On a wafer transfer turret, a slot sensor reports that the arm at the loading station is down. This bracket holds the sensor's plate above the front deck. Positions count from the turret's axis, x to the right and y to the rear; heights from the deck's top.

- Deck: M4 threads at x 33 and 45.5, y −86; right edge at x 55.
- Sensor plate: underside at height 79.5, with 3.4 mm holes at x 27, y −89.5 and −81.5. Plate and sensor weigh a few grams.
- The arm's flag is 1 mm thick and enters the sensor's 5 mm slot without touching. The slot is at x 16, y −86.5, and its 5 mm run from front to rear.
- Hoses cross the deck left of x 20. Their clamp reaches forward to y −75.5, as far as x 32. The lift moves behind y −70.
- The sensor's 5.5 mm lead must be held on its way down past the deck's right edge.
- Clean air, 20 to 25 °C; no loose particles.
- 60 a year.

The sensor stands over the hoses, so the bracket rises beside them and reaches back above. It is a C of 3 mm 5052 sheet, 20 mm wide, laser-cut, bent twice and anodised.

The upright's outer face lies at x 56.5, 1.5 mm past the deck's edge. A lead tied to it drops straight down. The strip's rear edge at y −76 leaves 0.5 mm to the hose clamp and 6 mm to the lift.

The top flange is tapped M3. At 3 mm it holds six pitches, so no nuts are needed.

The foot has two round 4.5 mm holes. The nearer one's edge is only 2.75 mm from the start of the bend, where bending would pull it out of shape, so the holes are drilled afterwards. Slots for setting are not needed. The flag has (5 − 1) / 2 = 2 mm on each side. The play in the joints also lets the sensor turn: at its slot, the foot's screws allow 0.25 + 17 × 0.5 / 12.5 = 0.93 mm and the plate's screws 11 × 0.4 / 8 = 0.55 mm, together about 1.5 mm to the front or rear. That would use up most of the 2 mm, so the slot is centred on the flag by eye before the screws are tightened; the same play gives the room for it.

The part in build123d (millimetres):

```python
"""Arm sensor bracket. Here z = 0 lies 50 below the deck's top; x and y count from the turret's axis."""

from collections import namedtuple
from build123d import *

UP = (0, 0, 1)
DOWN = (0, 0, -1)
RIGHT = (1, 0, 0)
BACK = (0, 1, 0)
CUT = Mode.SUBTRACT
Screws = namedtuple("Screws", "standard d length way seats sunk washer split", defaults=[0, False, 0])
CAP = "ISO4762"
PAN = "ISO7045"
FLAT = "ISO10642"
PITCH = {2: 0.4, 2.5: 0.45, 3: 0.5, 4: 0.7, 5: 0.8, 6: 1}
CLEARANCE = {2: 2.4, 2.5: 2.9, 3: 3.4, 4: 4.5, 5: 5.5, 6: 6.6}
COUNTERBORE = {2.5: 5, 3: 6.5, 4: 8, 5: 9.5, 6: 11}
DECK_Z = (37, 50)
SENSOR_PLATE_Z = (129.5, 131.5)
ARM_BRACKET, ARM_BRACKET_Y, ARM_BRACKET_THICK = [(26, 51.5), (55, 51.5), (55, 128), (22, 128)], (-96, -76), 3
ARM_BRACKET_SCREWS = Screws(CAP, 4, 10, DOWN, [(x, -86, DECK_Z[1] + ARM_BRACKET_THICK) for x in (33, 45.5)])
SENSOR_PLATE_SCREWS = Screws(PAN, 3, 5, DOWN, [(27, y, SENSOR_PLATE_Z[1]) for y in (-89.5, -81.5)])


def outline(corners):
    """A polygon; a third number rounds that corner."""
    with BuildSketch() as sketch:
        with BuildLine():
            Polyline([c[:2] for c in corners], close=True)
        make_face()
        for x, y, radius in (c for c in corners if len(c) == 3):
            fillet(sketch.vertices().sort_by_distance((x, y, 0))[0], radius)
    return sketch.sketch


def prism(shape, span, axis="z", mode=Mode.ADD):
    """Extrudes corners or a sketch, drawn in (x, y), (x, z) or (y, z), over a span of the third axis."""
    plane, way = {"z": (Plane.XY, UP), "y": (Plane.XZ, BACK), "x": (Plane.YZ, RIGHT)}[axis]
    sketch = outline(shape) if isinstance(shape, list) else shape
    extrude(Pos(Vector(way) * span[0]) * (plane * sketch), span[1] - span[0], dir=way, mode=mode)


def rounds(starts, way, d, length, mode=Mode.ADD):
    with Locations(*[Plane(start, z_dir=way) for start in starts]):
        Cylinder(d / 2, length, align=(Align.CENTER, Align.CENTER, Align.MIN), mode=mode)


def drill(starts, way, d, depth):
    rounds(starts, way, d, depth, CUT)


def folded(line, thick):
    """The section of a bent sheet round its middle line; the inside radius is one thickness."""
    with BuildSketch() as sketch:
        with BuildLine():
            FilletPolyline(line, radius=1.5 * thick)
        trace(line_width=thick)
    return sketch.sketch


def clear(*sets):
    """Clearance holes, with their counterbores or countersinks."""
    for s in sets:
        drill(s.seats, s.way, CLEARANCE[s.d], s.length)
        if s.sunk:
            drill(s.seats, -Vector(s.way), COUNTERBORE[s.d], s.sunk)
        if s.standard == FLAT:
            with Locations(*[Plane(seat, z_dir=s.way) for seat in s.seats]):
                Cone(1.12 * s.d, s.d / 2, 0.62 * s.d, align=(Align.CENTER, Align.CENTER, Align.MIN), mode=CUT)


def tap(*sets, through=0):
    """Tapped holes: the thread runs 1.5 pitches past the screw's tip, and the drill 3 more."""
    for s in sets:
        drill(s.seats, s.way, s.d, s.length + 1.5 * PITCH[s.d] + through)
        if not through:
            drill(s.seats, s.way, s.d - PITCH[s.d], s.length + 4.5 * PITCH[s.d])


with BuildPart() as p:
    prism(folded(ARM_BRACKET, ARM_BRACKET_THICK), ARM_BRACKET_Y, "y")
    clear(ARM_BRACKET_SCREWS)  # drilled after bending, as holes this near the bend would be pulled out of shape
    tap(SENSOR_PLATE_SCREWS, through=1)

result = p.part
```
